- Non-return flap at the jet outlet of a pool cleaner: open when its end drives, shut when the flow reverses.
- Datum: centre of its hinge pin (3 x 35, along x); y up across the outlet, z outward.
- Seat plane at z -4. The opening is 54.4 across, centred at y 27.5, with a straight lower edge at y 8.5.
- Surrounding rim: 71 across, same centre.
- The pin is held in a knuckle 24 wide, whose upper face at y 5.7 is the stop for the open flap.
- Must open 45 degrees and throw the jet, about 5.5 N, to one side.
- Shut, it holds up to 3.5 kPa of suction from behind.
- Has to move with the water alone, under chlorinated water.
- 40,000 a year.

Water alone moves this flap, so it should weigh next to nothing under water. PP is slightly lighter than water and takes up hardly any. It is injection moulded as one plate, 2.5 thick, with two ears.

The plate has a radius of 34.5 and is cut to 60 wide. It overlaps the opening by 2.8 at the sides and 7 at the top, and clears the rim by 1. At 3.5 kPa it is pressed on its seat with about 7 N, and the plate sees well under 1 MPa.

A notch 24.6 wide lets it straddle the knuckle. The notch's upper edge, at y 6.5, still laps the seat by 2 when shut and lands on the knuckle at 45 degrees, so the flap needs no separate stop.

The ears are 5 wide, with 3.3 holes that run freely on the pin. Two pins in the tool form them, and the parting steps up round the ears.

The model, in CadQuery:

```python
"""Outlet flap."""

import cadquery as cq

SIDES = (-1, 1)
FLAP_T = 2.5
FLAP_R = 34.5
FLAP_W = 60
HINGE_DROP, HINGE_OUT, KNUCKLE_L, FLAP_NOTCH, FLAP_PIN = 27.5, 4, 24, 6.5, (3, 35)  # one tall knuckle is both hinge and stop


def make_outlet_flap():
    """Origin on its pin, Z outward."""
    gap, ear = KNUCKLE_L + 0.6, 5
    base = cq.Workplane("XY", origin=(0, 0, -HINGE_OUT))
    flap = (
        base.moveTo(0, HINGE_DROP).circle(FLAP_R).extrude(FLAP_T)
        .intersect(base.box(FLAP_W, 100, FLAP_T, centered=(True, False, False), combine=False))
        .cut(base.rect(gap, 2 * FLAP_NOTCH).extrude(FLAP_T, combine=False))
    )
    profile = (
        cq.Sketch()
        .circle(3)
        .polygon([
            (-2.95, -0.5), (-1.7, -2.47), (0, -HINGE_OUT), (9, -HINGE_OUT),
            (9, FLAP_T - HINGE_OUT), (1.8, 2.4), (-2.95, -0.5),
        ])
        .clean()
    )
    for s in SIDES:
        flap = flap.union(
            cq.Workplane("YZ", origin=(s * (gap + ear) / 2, 0, 0))
            .placeSketch(profile)
            .extrude(ear / 2, both=True)
        )
    pin_hole = cq.Workplane("YZ").circle(FLAP_PIN[0] / 2 + 0.15).extrude(FLAP_W / 2, both=True)
    return flap.cut(pin_hole)


result = make_outlet_flap()
```
